Below the knee of a walking exoskeleton, a hollow member joins the knee's socket to a sliding post that sets the wearer's shank length. The machine has two, so 50 are needed a year.

Distances are down the leg from the knee axis.
- Socket: bore 28.05, from 70 to 106. Two M5 screws cross it fore and aft at 87 and 99.
- Clamp ring: bore 28.03, grips the last 14 above the lower end, which is at 292.
- Post: 22.0 round, slides inside; its top stands between 115 and 240.
- A 1.8 mm sensor lead lies coiled inside, above the post.
- Each step bends the member with 113 N m fore and aft and 87 N m sideways; a stumble onto the toe gives 169 N m fore and aft.
- Dry indoor use, low mass.

I start from ground 42CrMo4 steel bar, 28.575 mm in diameter and sold tempered to 30 HRC, and leave that surface as it is over most of the 222 mm length. Outside, only the fits are machined. Tube of this size with the usual 3.175 mm wall has a bore of 22.225 mm, too wide to ream to 22.1 mm, so the bar is drilled through, to about 21.8 mm. The ends are turned to 28 mm, over 36.5 mm for the socket and 14.5 mm for the clamp, and the bore is reamed to 22.1 mm so that the post slides with 0.1 mm of play.

Two 5.5 mm holes cross the upper end, 17 and 29 mm from its edge, for the M5 screws. The finished tube is blackened and lightly oiled, which is enough for dry indoor use, and wiped dry where the clamp ring grips and in the bore, since the post would carry oil from there to where it is clamped itself, and could then slip.

The weakest section is at the lower of these holes, since they remove wall at the front and the rear. With the full moments of a step there, the net section sees about 135 MPa, less than a fifth of the steel's yield. A stumble gives about 190 MPa. The holes' edges see more than these nominal figures. The fore-and-aft moment alone puts 116 MPa beside a hole, and the hole raises that about 2.2 times, to some 255 MPa at each step. That is a swing of nearly 130 MPa to either side of the mean, where 6061-T6 lasts only under about 97 MPa even when the mean is zero, and under less at this one.

An aluminium tube would crack there in use, so this one is steel. At 30 HRC its strength is about 950 MPa, and a machined surface lasts under some 300 MPa when the mean is zero. At this mean that falls to 300 x (1 - 130 / 950), about 260 MPa, which is twice the swing. The tube weighs 0.44 kg, about 0.29 kg a leg more than in aluminium, and the holes' fatigue life still has to be tested.

The model, in CadQuery:

```python
"""Shank tube, of 42CrMo4 steel tempered to 30 HRC. Z = 0 at its upper end, 70 below the knee axis, and Z runs down the leg; X runs fore and aft."""

import cadquery as cq

TUBE_D = 28.575
TUBE_Y = (70, 292)
TUBE_SEAT, TUBE_BORE = 28, 22.1  # its ends are turned and its bore is reamed
HEAD_END = 106
HEAD_BOLTS = (87, 99)
COLLAR_H = 28
CLEAR = {3: 3.4, 4: 4.5, 5: 5.5, 6: 6.6, 8: 9}

TUBE_ENDS = (HEAD_END - TUBE_Y[0] + 0.5, COLLAR_H / 2 + 0.5)

long = TUBE_Y[1] - TUBE_Y[0]
tube = (
    cq.Workplane("XY")
    .circle(TUBE_SEAT / 2)
    .extrude(long)
    .copyWorkplane(cq.Workplane("XY", origin=(0, 0, TUBE_ENDS[0])))
    .circle(TUBE_D / 2)
    .extrude(long - sum(TUBE_ENDS))
    .copyWorkplane(cq.Workplane("XY"))
    .circle(TUBE_BORE / 2)
    .cutBlind(long)
    .copyWorkplane(cq.Workplane("YZ", origin=(TUBE_D / 2, 0, 0)))
    .pushPoints([(0, y - TUBE_Y[0]) for y in HEAD_BOLTS])
    .hole(CLEAR[5], TUBE_D)
)

result = tube
```
